The fixed upper half of a toy bird's beak, red on a coloured head. Datum: the axis of the cross holes in the head; distances in mm, forward and up.

- The head is two ABS halves that close on the beak from left and right.
- Cross holes: 1.3 across with a 0.3 lead-in, in both halves, from 0.95 to 2.2 off the seam. Each is in a round boss, 3.1 across at its end. Between them is a space 1.9 wide.
- Mouth: an oval hole 4.9 wide and 5.7 high, centred at -1.6, through the head's 1.1 wall. The wall's face is 3 forward at the middle of the mouth, and curves back to about 2 at its top.
- Moving lower beak: when shut, its flat top is at -1.7. It reaches 7.5 forward and is 4.2 wide at the mouth.
- The two must not rub, and should look like one beak when shut.
- It must not pull out or turn.
- 400,000 a year.

The halves of the head close from the sides, so they can trap the beak. A cross pin does that: 1.2 mm thick and 4 mm long, it drops into the left hole, and its 0.3 mm chamfer leads it into the right one. A tang 1.5 mm thick joins it to the beak. Glue takes up the last of the play.

The visible part is a half cone, 4.8 mm wide at its root, that fills the upper half of the mouth. The mouth stops it from turning up, but not down: only the lower beak is below it, and 1.5° would bring the two together. Glue must prevent that, so it is put on the upper half of the mouth's left edge, clear of the lower beak, as well as in the left hole. The half cone reaches 8.5 mm forward, 1 mm past the lower beak, so the tip overhangs. Its flat underside is at -1.5, which leaves 0.2 mm to the lower beak.

It is red ABS, moulded in its colour so that nothing needs painting. The mould parts on the bird's seam, and the gate is inside the mouth.

The part in FreeCAD (millimetres):

```python
"""Upper beak. x runs back from its tip, z runs up, and y = 0 is the seam; the axis of the cross holes is at x = 8.5, z = 29.9."""

import FreeCAD as App
import Part
from FreeCAD import Vector

PLAY = 0.2  # between moulded pieces
MOUTH_Z = 28.3
MOUTH_HALF = 2.4
MOUTH_RISE = 2.8
BEAK_ROOT_L = 1.6
UPPER_BEAK_ROWS = ((0, 28.8, 0.6, 0.45), (2.4, 28.7, 1.7, 1.5), (5.3, MOUTH_Z, MOUTH_RISE, MOUTH_HALF))  # x, z, half height, half width
BEAK_PIN_AT, BEAK_PIN_L = (8.5, 29.9), 4
DOWEL_D = 1.2
LEAD_IN = 0.3
LEVER_T = 1.5


def beak_loft(rows):
    wires = []
    for x, z, height, width in rows:
        ellipse = Part.Ellipse(Vector(x, 0, z - height), Vector(x, width, z), Vector(x, 0, z))
        wires.append(Part.Wire(ellipse.toShape()))
    return Part.makeLoft(wires, True, False, False, 8)


def make_upper_beak():
    beak = beak_loft(UPPER_BEAK_ROWS)
    back = max(beak.Faces, key=lambda f: f.CenterOfMass.x)
    beak = beak.fuse(back.extrude(Vector(BEAK_ROOT_L, 0, 0))).removeSplitter()
    beak = beak.common(Part.makeBox(20, 20, 20, Vector(-5, -10, MOUTH_Z + PLAY / 2)))

    # tang and cross pin
    x, z = BEAK_PIN_AT
    r = (DOWEL_D + 0.4) / 2
    y = -LEVER_T / 2
    slot = Part.Wire([
        Part.LineSegment(Vector(x - 2, y, z + r), Vector(x, y, z + r)).toShape(),
        Part.Arc(Vector(x, y, z + r), Vector(x + r, y, z), Vector(x, y, z - r)).toShape(),
        Part.LineSegment(Vector(x, y, z - r), Vector(x - 2, y, z - r)).toShape(),
        Part.Arc(Vector(x - 2, y, z - r), Vector(x - 2 - r, y, z), Vector(x - 2, y, z + r)).toShape(),
    ])
    tang = Part.Face(slot).extrude(Vector(0, LEVER_T, 0))
    tang.rotate(Vector(x, 0, z), Vector(0, -1, 0), 10)

    pin = Part.makeCylinder(DOWEL_D / 2, BEAK_PIN_L, Vector(x, -BEAK_PIN_L / 2, z), Vector(0, 1, 0))
    pin = pin.makeChamfer(LEAD_IN, [e for e in pin.Edges if isinstance(e.Curve, Part.Circle)])

    return beak.fuse([tang, pin]).removeSplitter()


result = make_upper_beak()
Part.show(result)
```
